- Body of a wrist joint on a palletizing arm; two per arm, 400 a year.
- Datum: output face and joint axis.
- Bearing, gear and motor flange form a Ø90 mm stack that ends 40 mm in. Twelve M3 screws on Ø84 mm clamp it from behind. Opposite the motor's leads, a Ø3 mm pin on the same circle stands 5 mm out of the stack and sets the housing's angle.
- The output turns in the mouth of the same Ø90 mm bore. Its lip seal runs on the bore, 2 to 5 mm in.
- Behind it follow the Ø72 mm motor and, 127 mm in, a Ø78 mm circuit board. The motor's leads are already fitted and stand out on one side when the housing goes on; wiring needs room to 50 mm from the axis there.
- On the other side is the neighbouring link's face: parallel to the axis, 62 mm out and centred 85 mm in. It has a Ø40 mm pilot, twelve M3 screws and two Ø3 mm pins on Ø62 mm. Peak torque there is 113 N·m. Cables pass through.
- A screwed cap with a gasket closes the rear, 141 mm in on the axis.
- Smooth outside, since people may touch it. IP54.

A barrel with a side port and a hollow room behind a shoulder would waste most of a solid block. It is sand cast in A356 with cores, and only the fits, joint faces and holes are machined. The barrel is Ø104 mm with 4.5 mm walls, and a cast fillet blends the port into it.

The Ø90 mm bore is turned 40 mm deep. A 7 mm shoulder at its end takes the twelve clamping screws. A cored notch in its inner edge, 11 mm wide and 7 mm deep, lets the shoulder pass over the motor's leads.

A plain barrel would leave 47.5 mm inside. A 13 mm bulge opposite the port makes that 60.5 mm, enough for the wiring.

The port is 12 mm thick. If the pins alone take 113 N·m, each carries 1.8 kN, or 121 MPa on its 5 mm deep hole; the screws' friction shares this.

The cap's seam slopes by 9°, and four inner bosses hold its M3 threads. The outside is painted.

The model, in CadQuery:

```python
"""Small housing."""

import math
import cadquery as cq

GAP = 1  # running gap between a housing and what it turns
DRAFT = 1
RING_BOLTS = 12
CAP_ANGLES = (30, 130)  # of the cap's screws: beside the port, and on the bulge
PITCH = 0.5
CLEAR = 3.4
HEAD = 5.5

d, length, out, port, bulge, neck, edge, seam, slant = 104, 168, 85, 62, 13, 24, 6, 141, 9
cap_screw, cap_grip, boss = (3, 20), 14, 9
wall, port_t, pilot, bolt, dowel, inner_bolt = 4.5, 12, 40, 3, (3, 10), 35
ring_d, outer_pcd, inner_pcd = 90, 84, 62
flange_t, spline_w, roller_w, hat_t, case_t, shoulder_t, inner_seat = 7, 9, 17, 3, 5, 7, 27.5
case_d, pin, notch = 72, (3, 18), 11

neck_d, port_d = d - 2, d - 3
shoulder_z = flange_t - GAP + spline_w + roller_w + hat_t + case_t
head_z = shoulder_z + shoulder_t
spot_face_d = outer_pcd + HEAD + 1.5
port_face = cq.Plane(origin=(port, 0, out), xDir=(0, 0, 1), normal=(1, 0, 0))


def level(z):
    return cq.Workplane("XY", origin=(0, 0, z))


def polar(r, degrees):
    return r * math.cos(math.radians(degrees)), r * math.sin(math.radians(degrees))


def circle_of(pcd, count, start):
    return [polar(pcd / 2, start + k * 360 / count) for k in range(count)]


def turn(points):
    """Solid of revolution about Z from (r, z) points."""
    return cq.Workplane("XZ").polyline(points).close().revolve(360, (0, 0), (0, 1))


def sunk(face, at, points):
    """Like cutters, sunk into a face against its normal."""
    cutter = turn(points).val()
    return face.pushPoints(at).eachpoint(lambda loc: cutter.moved(loc), True)


def tapped(face, at, m, depth):
    r, core, drilled = m / 2, (m - PITCH) / 2, depth + 2 * PITCH
    tip = drilled + core * math.tan(math.radians(20))
    return sunk(face, at, [(0, 0), (r, 0), (r, -depth), (core, -depth), (core, -drilled), (0, -tip)])


def reamed(face, at, size, depth):
    r, drilled = size / 2, depth + 1
    tip = drilled + r * math.tan(math.radians(20))
    return sunk(face, at, [(0, 0), (r, 0), (r, -drilled), (0, -tip)])


def seam_z(x):
    return seam + x * math.tan(math.radians(slant))


def room_oval(z, height):
    return (
        cq.Workplane("XY", origin=(-bulge / 2, 0, z))
        .slot2D(d + bulge - 2 * wall, d - 2 * wall)
        .extrude(height)
    )


def cap_screws():
    r = d / 2 - boss / 2 - 2
    (x0, y0), (x1, y1) = (polar(r, a) for a in CAP_ANGLES)
    return [(x0, y0), (x0, -y0), (x1 - bulge, y1), (x1 - bulge, -y1)]


def waist_z():
    """Just under the seam's lowest place; the cap's draft starts here."""
    return round(seam_z(-d / 2 - bulge) - 3)


def skin():
    """Barrel with its bulge, and neck."""
    top_r = d / 2 - (length - waist_z()) * math.tan(math.radians(DRAFT))
    side = [(d / 2 - bulge - 3, neck), (d / 2, neck + 5), (d / 2, waist_z()), (top_r, length)]
    end = (
        cq.Workplane("YZ")
        .polyline([(0, neck), *side, (0, length)])
        .close()
        .revolve(180, (0, 0), (0, 1))
    )
    middle = (
        cq.Workplane("YZ")
        .polyline(side + [(-y, z) for y, z in reversed(side)])
        .close()
        .extrude(-bulge)
    )
    return (
        middle
        .union(end.translate((-bulge, 0, 0)))
        .union(end.rotate((0, 0, 0), (0, 0, 1), 180))
        .edges()
        .filter(lambda e: abs(e.Center().z - neck - 5) < 0.1)
        .fillet(edge)
        .union(level(0).circle(neck_d / 2).extrude(out))
    )


def port_blend():
    """The port, with the cast fillet round its root."""
    return (
        cq.Workplane(cq.Plane(origin=(0, 0, 0), xDir=(-1, 0, 0), normal=(0, 0, 1)))
        .cylinder(length, neck_d / 2, centered=(True, True, False))
        .union(cq.Workplane(port_face).circle(port_d / 2).extrude(-port))
        .edges("%BSPLINE")
        .fillet(edge + 2)
        .intersect(cq.Workplane("XY").box(port, 2 * d, length, centered=(False, True, False)))
    )


def housing_room():
    """The cored room: behind the shoulder, in the port, and in the pockets beside the gear."""
    floor, inner = head_z + 1.5, port_d - 2 * wall
    gear = level(0).circle(neck_d / 2).extrude(floor)
    port_room = (
        cq.Workplane(port_face)
        .workplane(offset=-port_t)
        .circle(inner / 2)
        .extrude(port_t - port)
        .cut(gear)
        .cut(cq.Workplane("XY").box(port, 0.5 * d, floor, centered=(False, True, False)))
    )
    pocket_z = neck + wall + 5
    room = (
        room_oval(pocket_z, floor - pocket_z)
        .cut(gear)
        .intersect(
            cq.Workplane("XY", origin=(-d, 0, 0))
            .box(d, 0.6 * d + bulge, floor, centered=(False, True, False))
        )
        .union(room_oval(floor, length + 30 - floor))
        .union(port_room)
    )
    for x, y in cap_screws():
        room = room.cut(level(seam_z(x) - 16).center(x, y).circle(boss / 2).extrude(length))
    return room


def lead_notch():
    """Cored in the shoulder, which passes over the motor's leads as the housing goes on"""
    inner, outer = case_d / 2 - 8, ring_d / 2 - 1
    return (
        cq.Workplane("XY", origin=(-(inner + outer) / 2, 0, shoulder_z - 1))
        .rect(outer - inner, notch)
        .extrude(shoulder_t + 2)
        .edges("|Z")
        .fillet(3)
    )


a = math.radians(slant)
seam_plane = cq.Plane(
    origin=(0, 0, seam),
    xDir=(math.cos(a), 0, math.sin(a)),
    normal=(-math.sin(a), 0, math.cos(a)),
)

bore = [
    (0, 0), (ring_d / 2 + 1, 0), (ring_d / 2, 1), (ring_d / 2, shoulder_z),
    (case_d / 2 + 1, shoulder_z), (case_d / 2 + 1, head_z),
    (spot_face_d / 2, head_z), (spot_face_d / 2, head_z + 6), (0, head_z + 6),
]
piece = (
    skin()
    .union(port_blend())
    .cut(cq.Workplane(seam_plane).rect(4 * d, 4 * d).extrude(length))
    .cut(housing_room())
    .cut(turn(bore))
    .cut(lead_notch())
)

# What a joint's output is screwed and pinned to
r = pilot / 2
thread = inner_bolt - inner_seat - GAP + 2 * PITCH
piece = (
    piece
    .cut(sunk(cq.Workplane(port_face), [(0, 0)],
              [(0, 0), (r + 0.5, 0), (r, -0.5), (r, -port_t - 3), (0, -port_t - 3)]))
    .cut(tapped(cq.Workplane(port_face), circle_of(inner_pcd, RING_BOLTS, 180 / RING_BOLTS), bolt, thread))
    .cut(reamed(cq.Workplane(port_face), circle_of(inner_pcd, 2, 0), dowel[0], dowel[1] / 2))
)

# One pin clocks bearing ring, flexspline, motor case and housing before their screws go in
piece = (
    piece
    .cut(
        level(shoulder_z)
        .pushPoints(circle_of(outer_pcd, RING_BOLTS, 180 / RING_BOLTS))
        .circle(CLEAR / 2)
        .extrude(shoulder_t)
    )
    .cut(level(shoulder_z).center(outer_pcd / 2, 0).circle((pin[0] + 0.1) / 2).extrude(shoulder_t))
)

# The housing's threads under the cap's screws
m, screw_length = cap_screw
for x, y in cap_screws():
    piece = piece.cut(tapped(level(seam_z(x) + 1), [(x, y)], m, screw_length - cap_grip + 2.5))

result = piece
```
